- Where it goes: on the outside of each of the two upright ears that carry the hinge of an AGV's tiller. It backs up the ear's foot.
- Datum: hinge axis, x toward the forks, z up.
- The ear is 6 mm thick. Its foot is at z −66, from x −39 to 12, and its edges run from there as tangents to a 44 mm radius about the hinge. The foot is welded to the top of the tiller's spindle, a disc 56 mm across, whose centre is at x −13 and 19 mm inside the ear's outer face.
- The arm's cheek swings directly outside the ear, with a hub of 44 mm radius. It goes from upright to 85° down, toward −x. Its outer face is 7 mm outside the ear.
- A person may pull 400 N sideways at the grips, 263 mm above the hinge.
- 400 a year.

The pull bends the ears most at their feet: 400 N × (263 + 66) mm = 132 N·m. The only free space there is under the swinging hub, so the shoe fills it. It is a flat piece of 6 mm S235, laser cut and welded to the ear, and it stays inside the cheek's outer face. Welded to the ear alone, it would leave the ear's own 6 mm to carry the pull into the spindle. So its foot must also be welded to the spindle's top, and it then doubles the foot to 12 mm where it stands on that disc.

Its lower and outer edges follow the ear. The top is hollowed to a 45 mm radius, which leaves the hub 1 mm, and 21 mm of height remains under the hinge.

The horn on the −x side stops at z −31, because higher up the lowered arm would strike it. The other end is cut off at x 20, before it runs out to a thin point.

The model, in CadQuery:

```python
"""Tiller shoe."""

from math import asin, atan2, hypot, sqrt, tan
import cadquery as cq

HINGE_AT = (-262, 720)
HUB_R = 44
SPINDLE_TOP = 654
EAR_T = 6
BASE_X = (-301, -250)

# The tiller base from the side, about its hinge.
foot = SPINDLE_TOP - HINGE_AT[1]
front, rear = (x - HINGE_AT[0] for x in BASE_X)

# The base's flanks run from the foot tangent to the hub.
front_heading = atan2(-foot, -front) + asin(HUB_R / hypot(front, foot))
rear_heading = atan2(-foot, -rear) - asin(HUB_R / hypot(rear, foot))

top = -31
side = rear + 8
hollow_r = HUB_R + 1

result = (
    cq.Workplane("XZ")
    .moveTo(front, foot)
    .lineTo(rear, foot)
    .lineTo(side, foot + (side - rear) * tan(rear_heading))
    .lineTo(side, -sqrt(hollow_r**2 - side**2))
    .threePointArc((0, -hollow_r), (-sqrt(hollow_r**2 - top**2), top))
    .lineTo(front + (top - foot) / tan(front_heading), top)
    .close()
    .extrude(EAR_T / 2, both=True)
)
```
